Between the stiffeners on an oven chamber's side walls, a first layer of insulation must cover the wall heaters; 900 pieces a year. Heights are taken outward from the wall, lengths from its mid-height. Each bay is 110 wide. A metal channel clamps the heater and ends in two edges at height 30, with nuts and hot air between them. The stiffeners' outer faces are at 55, and further flat layers will lie across them. The insulation on the chamber's top and bottom ends against this layer's inner face, and its outer surfaces are 509 from mid-height. A ceramic sleeve, 14 in diameter, comes out on the bay's centreline at 385. The metal underneath can reach about 300 °C. Nothing loads the piece but the layers over it.

The piece must stand on two narrow edges without sagging, so I choose stiff ceramic fibre board over soft blanket. The board bears 300 °C easily. It is denser than blanket, which costs some mass.

A 25 mm board on edges at height 30 comes out at 55, flush with the stiffeners, so the next layer lies flat. The air space below it keeps the nuts clear.

The width is 110, the full bay, so the board is pushed in without a gap for hot air to rise through. The length is 1,018, which carries it to 509 at both ends and closes the corners against the insulation above and below.

One 16 mm hole at 385 passes the ceramic sleeve with 1 mm all round. Sawing and one drilled hole make the piece. The dust of common ceramic fibre can cause cancer, so the board is to be ordered in alkaline earth silicate fibre, which also bears 300 °C, and cut and drilled under extraction, with a dust mask.

The model, in build123d:

```python
"""Side heater slab. z = 0 is its inner face, at height 30 from the wall; y = 0 is the wall's mid-height."""

from build123d import *

UP = Vector(0, 0, 1)
T = 1.5  # sheets that carry
ROOM_D = 762
ROOM_H = 902
WALL, BACK_T = 3, 4
SHELL_H = ROOM_H + 2 * WALL
BREAK_T = 8
FLANGE_T = 6
FLANGE_BACK = T + BREAK_T + FLANGE_T
LIP_DEEP = 20
MOUTH_Y = T + BREAK_T - LIP_DEEP
BACK_Y = MOUTH_Y + ROOM_D + BACK_T
HOOP_W = 100
HOOP_H = 55
HOOP_PITCH = (BACK_Y - FLANGE_BACK + HOOP_W) / 4
SIDE_HEATER = (820, 4)
LEAD_IN, LEAD_D = 25, 14  # a loose ceramic sleeve takes the two terminal pins through the insulation
LEAD_HOLE = LEAD_D + 2
BOARD_T = 25


def at(point, z=UP, x=None):
    """A place, by its origin and the ways of its z and x."""
    return Plane(point, x_dir=x, z_dir=z).location


def block(x, y, z, mode=Mode.ADD):
    """A box; each size is a pair of ends, or a width about zero."""
    ends = [sorted(s) if isinstance(s, tuple) else (-s / 2, s / 2) for s in (x, y, z)]
    with Locations(tuple(a for a, b in ends)):
        Box(*(b - a for a, b in ends), align=Align.MIN, mode=mode)


def rods(d, starts, way, length, mode=Mode.ADD):
    with Locations(*[at(p, way) for p in starts]):
        Cylinder(d / 2, length, align=(Align.CENTER, Align.CENTER, Align.MIN), mode=mode)


def holes(d, starts, way, depth):
    rods(d, starts, way, depth, Mode.SUBTRACT)


def lead(heater):
    return heater[0] / 2 - LEAD_IN


overhang = 0
length = SHELL_H + 2 * HOOP_H
heater = SIDE_HEATER
overhang = overhang

x = (HOOP_PITCH - HOOP_W) / 2
with BuildPart() as slab:
    block((-x, x + overhang), length, (0, BOARD_T))
    holes(LEAD_HOLE, [(0, lead(heater))], UP, BOARD_T)

result = slab.part
```
